- Guards a 150 °C cutting ridge in a tray wrapper, and rocks down 5° to expose it when taut film is pressed on its top.
- Datum: x from centre, y from the machine's front, z from the counter, mm.
- Ridge: 500 long at y = 210, z = 230. At rest it must lie about 3 below the top surface; pressed, at least 1 above.
- Pivots: 6.9 mm spindles at (269, 198), with retaining heads ending at x = ±266.5. Side panels at x = ±274.
- Carries a roller axle, 534 long with M3 threaded ends, at (280, 227).
- Return springs push up at x = ±257, y = 234.5, 14 N each at rest, from a shelf at z = 210.
- Stops available: a partition face at y = 240, free below z = 198 (above that the shelf's rear flange covers it, out to y = 242), and the shelf, whose front edge is y = 208.
- Swing arms work behind y = 288; below z = 170 their tails sweep forward to y = 265. The tails stop on fixed 10 mm hexagons at (267, 161), from x = ±264 to ±270.
- No opening may pass a 12 mm fingertip. Film slides over the top.
- 2,000 a year.

The top sits at z = 233 with a 9 mm slot over the ridge, too narrow for a 12 mm fingertip. Rocked 5° about the pivots, the top drops to about z = 228 at the ridge, which then stands 2 mm proud.

It is a channel of 0.8 mm stainless 430, laser cut and folded: the metal stands the heat and wipes clean. The front top bend has a 4 mm inside radius so that film slides over it, and the front lip tucks inward below.

The folded-down ends do the rest of the work. Each holds a 7.2 mm pivot hole and a 3.4 mm hole for the axle screw. A toe reaches down to the partition and stops the cover at rest; a heel meets the shelf after 5°. Both stops are cut in the same profile as the pivot hole, so the travel needs no adjusting.

The slot is 524 mm long and clears the 500 mm ridge by 12 mm at each end, where a 9 mm wide notch runs back from it.

The model, in CadQuery:

```python
"""Cutter cover. Slotted guard; no gap round it passes a finger. Its ends carry the tension roller; their toes stop on the bulkhead, their heels on the shelf."""

import math
import cadquery as cq

T = 0.8
BULKHEAD = 240
CLEAR_M3 = 3.4
SHELF_Z = 210
COVER_FRONT, COVER_REAR, COVER_TOP, SLOT, NOTCH_X, NOTCH_W, NOTCH_Y = 194, 246, 233, (207, 216), 253, 9, 230
COVER_PIVOT, COVER_TRAVEL = (269, 198), 5
HEEL_Y, TOE_Z = 212, 160  # where the cover's ends meet the shelf and the bulkhead
BRACKET_X = 267
PIVOT_HOLE = 7.2
TENSION_ROLLER = (280, 227)
SIDES = (-1, 1)


def swung(point, pivot, angle):
    a = math.radians(angle)
    dx, dy = point[0] - pivot[0], point[1] - pivot[1]
    return (pivot[0] + dx * math.cos(a) - dy * math.sin(a), pivot[1] + dx * math.sin(a) + dy * math.cos(a))


half, end_top = BRACKET_X + T, COVER_TOP - 2 * T
start, end = COVER_FRONT + 6, COVER_REAR - 3

# Folded sheet: outer corner, inner corner and inside radius of each bend
bends = [
    ((COVER_FRONT, 217.5), (COVER_FRONT + T, 217.5 + T * math.tan(math.radians(22.5))), T),
    ((COVER_FRONT, COVER_TOP), (COVER_FRONT + T, COVER_TOP - T), 4),
    ((COVER_REAR, COVER_TOP), (COVER_REAR - T, COVER_TOP - T), T),
]
lip = (COVER_FRONT + 4.5, 213)
lip_back = (lip[0] + T * math.sqrt(0.5), lip[1] + T * math.sqrt(0.5))
cover = (
    cq.Workplane("YZ")
    .polyline(
        [lip]
        + [outer for outer, inner, r in bends]
        + [(COVER_REAR, SHELF_Z + 6), (COVER_REAR - T, SHELF_Z + 6)]
        + [inner for outer, inner, r in reversed(bends)]
        + [lip_back]
    )
    .close()
    .extrude(half - 2 * T, both=True)
)
for outer, inner, r in bends:
    cover = cover.edges("|X").edges(cq.selectors.NearestToPointSelector((0, *inner))).fillet(r)
    cover = cover.edges("|X").edges(cq.selectors.NearestToPointSelector((0, *outer))).fillet(r + T)

# Channel with a flange turned down at each end
channel = (
    cq.Workplane("XY", origin=(0, (start + end) / 2, COVER_TOP - 6))
    .box(2 * half, end - start, 6, centered=(True, True, False))
    .edges("|Y and >Z")
    .fillet(2 * T)
    .faces("|Y or <Z")
    .shell(-T)
)

# End plate with its pivot and tension roller holes
plate = (
    cq.Workplane("YZ", origin=(BRACKET_X, 0, 0))
    .polyline([
        (start, end_top), (start, 220), swung((HEEL_Y, SHELF_Z), COVER_PIVOT, -COVER_TRAVEL), (247, 218), (247, TOE_Z + 12),
        (BULKHEAD, TOE_Z + 5), (BULKHEAD, TOE_Z), (250, TOE_Z), (278, 192), (286, 221), (286, end_top - 0.4),
        (end, end_top - 0.4), (end, end_top),
    ])
    .close()
    .pushPoints([COVER_PIVOT])
    .circle(PIVOT_HOLE / 2)
    .pushPoints([TENSION_ROLLER])
    .circle(CLEAR_M3 / 2)
    .extrude(T)
)

slot = (
    cq.Workplane("XY", origin=(0, 0, COVER_TOP))
    .center(0, sum(SLOT) / 2)
    .rect(2 * NOTCH_X, SLOT[1] - SLOT[0])
    .extrude(-3)
)
notches = (
    cq.Workplane("XY", origin=(0, 0, COVER_TOP))
    .pushPoints([(s * (NOTCH_X + NOTCH_W / 2), (SLOT[0] + NOTCH_Y) / 2) for s in SIDES])
    .rect(NOTCH_W, NOTCH_Y - SLOT[0])  # ends short of the bend
    .extrude(-3)
)

result = cover.union(channel).union(plate).union(plate.mirror("YZ")).cut(slot).cut(notches)
```
